In a robot hand, the thumb's drive module hangs beneath a flat deck. This bracket connects the two. Datum: the module's axis on its mounting face; x across, y away from the deck, z toward the thumb's tip; mm.

- Module: M2.5 screws from behind at (0, −3.4) and (3, 15.2); 2 mm dowels pressed into it at (0, 1.2) and (6.3, 12.3), standing out 2.75. It must slide off.
- Its greased 8.1 mm gears stand out 2.8 at (±7.1, −2), (±7.1, 5.5), (0, 9.7) and (−6.1, 14.1).
- Deck: underside at y −15.3, with a slot 4.2 wide and 1.4 deep, end centres x −8 and 1, z −3.5.
- An M2.5 screw comes down through the deck at x 7, z −3. Another goes up at x −7.9, z −10.1, into a thread above the deck.
- A circuit board stands close behind; its face runs from x 0, z −12.8 to x 11.3, z −7.
- The thumb tip is loaded with up to 23 N at z 139, away from the deck.
- Indoors; 200 a year.

The load is a bending moment: 23 N × 139 mm = 3.2 N·m, which tries to peel the bracket off the deck. A plain wall with one screw 4 mm from its rear edge would resist that badly.

So the 7 mm wall gets a wing, 3 mm thick, that reaches back under the deck to the second screw. That screw shares the pull. The wing lies 15 mm to the side of the front screw, so it does not lengthen that screw's own lever: with the second screw slack, the bracket would tip about the wall's rear edge, and the front screw would carry about 23 N × 146 mm/4 mm = 840 N. An M2.5 in A2-70 yields at about 1500 N, so it holds, but both screws must be tight.

A key 4.17 mm wide and 1.2 mm high fits the deck's slot and fixes the thumb's direction, so the screws only clamp. The front screw's thread is 6.5 mm deep.

Pockets 3.2 mm deep and 8.6 mm across take the gears and their grease. The wall ends at x 9.9 to clear the circuit board, so the two pockets at x 7.1 are open at that edge and their gears stand out 1.25 mm; the grease must cling there by itself, so use a stiff one, NLGI 2. Dowel holes of 2.03 mm let the module slide off. The module screws' heads are sunk 3.3 mm into the back. I mill it from 7075 and anodise it; one piece keeps key and mounting face true to each other.

CAD program (CadQuery, mm):

```python
"""Thumb carrier: a wall for the thumb's module, which hangs under the deck. The origin is in the thumb's knuckle, so the mounting face is at z = -57.5; x and y are the brief's."""

import math
import cadquery as cq

PITCH = 22.6
KNUCKLE_Y, KNUCKLE_Z = -0.8, 137.8
THUMB_AT, THUMB_YAW = (-23.4, -42.3, 59.5), 27
EYE_X = 7.1
PIVOT_D = 2.03
RUN = 0.03
HOUSING_END = -51
WEB_T = 3
THRUST_T = 3.5
PLATE_T, DECK_T, GEAR_ROOM, HEAD_SUNK = WEB_T + THRUST_T, 5.5, 3.2, 1.8
PLATE_END = HOUSING_END - PLATE_T
LEAD_SCREWS = [(-EYE_X, -2), (EYE_X, -2), (0, 9.7)]
GEAR_MODULE = 0.3
GEAR_TEETH = 25
GEAR_CENTRES = GEAR_MODULE * GEAR_TEETH
MOTOR_ANGLES = (90, 90, 144)  # where each motor lies, seen from its screw
MOTORS = [(x + GEAR_CENTRES * math.cos(math.radians(a)), y + GEAR_CENTRES * math.sin(math.radians(a))) for (x, y), a in zip(LEAD_SCREWS, MOTOR_ANGLES)]
SLIDER_REACH = 8.5
KEYHOLE = (0, LEAD_SCREWS[2][1] - SLIDER_REACH)  # the dowel near the module's axis
MODULE_SCREWS = [(0, -3.4), (3, 15.2)]
MODULE_DOWELS = [KEYHOLE, (6.3, 12.3)]
DECK_TOP = KNUCKLE_Z + PLATE_END
DECK_LOW = DECK_TOP - DECK_T
FINGER_X = [(k - 1.5) * PITCH for k in range(4)]
CARRIER_T, CARRIER_SCREW, WING_T, KEY_ENDS, KEY_W, KEY_H = 7, (-2.2, 14.8), 3, (-8, 1), 4.2, 1.2
WING_R = 3.2


def gear_pockets():
    """Greased rooms for the six gears of each module, opened where two would leave a feather edge between them."""
    gears, d = LEAD_SCREWS + MOTORS, GEAR_CENTRES + 1.1
    pockets = [(x, y, d) for x, y in gears]
    for k, (x, y) in enumerate(gears):
        for x2, y2 in gears[k + 1:]:
            if abs(math.hypot(x2 - x, y2 - y) - d) < 0.5:
                pockets.append(((x + x2) / 2, (y + y2) / 2, 6.2))
    return pockets


FRAME_SCREWS = [(x + u, KNUCKLE_Y + v) for x in FINGER_X for u, v in MODULE_SCREWS]
WING_SCREW = FRAME_SCREWS[5]
CARRIER_TOP, KEY_Z = THUMB_AT[2] - DECK_LOW, PLATE_END - CARRIER_T / 2


def in_thumb_frame(x, y):
    u, v, yaw = x - THUMB_AT[0], y - THUMB_AT[1], math.radians(THUMB_YAW)
    return v * math.sin(yaw) - u * math.cos(yaw), -u * math.sin(yaw) - v * math.cos(yaw)


top, back, wing = CARRIER_TOP, PLATE_END - CARRIER_T, in_thumb_frame(*WING_SCREW)

plate = (
    cq.Workplane("XY", origin=(0, 0, back))
    .polyline([(-12.4, top), (9.9, top), (9.9, 12), (5, 19), (-12.4, 19)])
    .close()
    .extrude(CARRIER_T)
)
plate = plate.edges("|Z").edges("<X").edges(">Y").fillet(4)
plate = plate.edges("|Z").edges(cq.selectors.BoxSelector((4, 11, back - 1), (11, 20, PLATE_END + 1))).fillet(2)

key_d = KEY_W - RUN
key = (
    cq.Workplane("XZ", origin=(0, top, 0))
    .center(sum(KEY_ENDS) / 2, KEY_Z)
    .slot2D(KEY_ENDS[1] - KEY_ENDS[0] + key_d, key_d)
    .extrude(KEY_H)
)

# The wing's sides run from its root in the plate, tangent to the round end
root = back + 1
rise = root - wing[1]
right, left = [math.atan2(rise, run) + math.asin(WING_R / math.hypot(run, rise)) for run in (7, 4)]
wing_body = (
    cq.Workplane("XZ", origin=(0, top, 0))
    .moveTo(wing[0] - WING_R * math.sin(left), wing[1] - WING_R * math.cos(left))
    .threePointArc(
        (wing[0], wing[1] - WING_R),
        (wing[0] + WING_R * math.sin(right), wing[1] - WING_R * math.cos(right)),
    )
    .lineTo(wing[0] + 7, root)
    .lineTo(wing[0] - 4, root)
    .close()
    .extrude(-WING_T)
)

carrier = plate.union(key).union(wing_body)

for x, y, d in gear_pockets():
    carrier = carrier.cut(cq.Workplane("XY", origin=(x, y, PLATE_END)).circle(d / 2).extrude(-GEAR_ROOM))

below = cq.Workplane("XY", origin=(0, 0, back))
front = cq.Workplane("XZ", origin=(0, top, 0))
carrier = (
    carrier
    .cut(below.pushPoints(MODULE_SCREWS).circle(2.7 / 2).extrude(CARRIER_T))
    .cut(below.pushPoints(MODULE_SCREWS).circle(4.7 / 2).extrude(CARRIER_T - DECK_T + HEAD_SUNK))
    .cut(below.pushPoints(MODULE_DOWELS).circle(PIVOT_D / 2).extrude(CARRIER_T))
    .cut(front.pushPoints([wing]).circle(2.7 / 2).extrude(-WING_T))
    .cut(front.pushPoints([in_thumb_frame(*CARRIER_SCREW)]).circle(2.5 / 2).extrude(-6.5))
)

result = carrier
```
